A positioning camera rides on top of our robot and looks up at marks on the ceiling. It hangs beside a 25 mm cross bar and must see past it. We need its bracket: 50 a year.

Datum: the midpoint between two M4 threads in a flat pad under the bar. They are 16 mm apart along the bar. The pad is 30 long and 12 wide, its face looks down, and the bar's axis is 20.5 above it.

The camera weighs 180 g and measures 50 x 55 x 48. Its mounting side faces along the bar and lies 27 mm to the left of the datum; the body extends further left. Two M4 threads there, 9 deep and 28 apart, are centred 50 behind the bar and 19 below the pad. Their line drops 6 degrees toward the rear.

People will grab the camera: allow 100 N. It must not shake while driving.

The pad faces down and the camera's side faces along the bar, so the bracket needs two faces at right angles. One fold in a 4 mm plate gives them. S235 is laser-cut, folded, deburred and powder-coated.

The upper leg is 30 wide, covers the pad and has two 4.5 mm holes. The other leg turns down at 27 mm and runs to the rear as an arm, with its corners there rounded; the leg's lower front corner stays square. This puts the camera's body 10 mm behind the bar, so the lens looks up past it.

The two camera holes are cut on the 6 degree slope. The tilt is then built in and needs no adjustment. An M4 x 10 screw passes 4 mm of plate and enters 6 of the 9 mm thread.

A 100 N grab at the camera's far side acts 74 mm from the nearer pad screw. With the hole taken off the width, the leg's modulus is 25.5 x 4²/6 = 68 mm³, so it bends at about 109 MPa. The camera's rear corner is also 50 + 25 = 75 mm behind the bar, so a grab there twists the leg too: 7500/(0.3 x 25.5 x 4²) = 61 MPa of shear. Together they make √(109² + 3 x 61²) = 152 MPa, under the steel's 235.

The model, in build123d:

```python
"""Camera bracket. x points to the rear, y to the right and z up, from the floor under the robot's middle; the brief's datum lies at (126.2, -238, 1647.8)."""

import math
from build123d import *

UP = (0, 0, 1)
CLEAR = {3: 3.4, 4: 4.5, 5: 5.5, 6: 6.6, 8: 9, 10: 10.5}  # clearance holes
ARCH_D = 25
ARCH_KNEE = 1533
ARCH_LEAN = 43
ARCH_SLANT = 185
BAR_X, BAR_Z = ARCH_SLANT * math.sin(math.radians(ARCH_LEAN)), ARCH_KNEE + ARCH_SLANT * math.cos(math.radians(ARCH_LEAN))
CAMERA_AT = (176, -265, 1629)
CAMERA_TILT = 6
CAMERA_SCREW_X = (-14, 14)
BAR_SCREW_Y = (-246, -230)
CAMERA_PAD = (12, 30, 8)  # tapped, and welded under the bar
CAMERA_BRACKET_T = 4


def along(point, way):
    """A place whose z axis points that way."""
    return Plane(origin=point, z_dir=way).location


def bent(points, t, r=None):
    """Section of bent sheet: the points run along one face, the metal lies to their left, r is the inner radius."""
    r, face = r or t, [Vector(*p) for p in points]
    ways = [(b - a).normalized() for a, b in zip(face, face[1:])]
    left = [Vector(-w.Y, w.X) for w in ways]
    back = [p + (a + b) * t / (1 + a.dot(b)) for p, a, b in zip(face, left[:1] + left, left + left[-1:])]
    with BuildSketch(mode=Mode.PRIVATE) as section:
        Polygon(*face, *back[::-1], align=None)
        for p, q, a, b in zip(face[1:], back[1:], ways, ways[1:]):
            inner, outer = (q, p) if a.cross(b).Z > 0 else (p, q)
            fillet(section.vertices().sort_by_distance(inner)[0], r)
            fillet(section.vertices().sort_by_distance(outer)[0], r + t)
    return section.sketch


def outline(points, r=0, corners=None):
    """A polygon with all or some of its corners rounded."""
    if sum(a[0] * b[1] - b[0] * a[1] for a, b in zip(points, points[1:] + points[:1])) < 0:
        points = points[::-1]
    with BuildSketch(mode=Mode.PRIVATE) as shape:
        Polygon(*points, align=None)
        if r:
            fillet([shape.vertices().sort_by_distance((*p, 0))[0] for p in corners or points], r)
    return shape.sketch


def holes(d, points, way=UP, depth=6):
    """Holes that reach depth to both sides of each point."""
    with Locations(*[along(p, way) for p in points]):
        Hole(d / 2, depth)


PAD_UNDER = BAR_Z - ARCH_D / 2 - CAMERA_PAD[2]
CAMERA_PLACE = Pos(CAMERA_AT) * Rot(0, CAMERA_TILT, 0)
CAMERA_SCREWS = [(CAMERA_PLACE * Pos(x, 0, 0)).position for x in CAMERA_SCREW_X]

t, y, top, half = CAMERA_BRACKET_T, CAMERA_AT[1], PAD_UNDER, 15
with BuildPart() as bracket:
    extrude(Plane.YZ.offset(BAR_X) * bent([(BAR_SCREW_Y[1] + 7, top), (y, top), (y, top - 3 * t)], t), half, both=True)
    toe = [(CAMERA_AT[0] - 26, CAMERA_AT[2] - 12), (CAMERA_AT[0] + 22, CAMERA_AT[2] - 12), (CAMERA_AT[0] + 22, CAMERA_AT[2] + 12)]
    web = [(BAR_X - half, top - 3 * t), (BAR_X - half, top - 6 * t), *toe, (BAR_X + half, top - 3 * t)]
    extrude(Plane.XZ.offset(-y) * outline(web, 5, toe), t, (0, 1, 0))
    holes(CLEAR[4], [(BAR_X, at, top) for at in BAR_SCREW_Y])
    holes(CLEAR[4], CAMERA_SCREWS, (0, 1, 0))

result = bracket.part
```
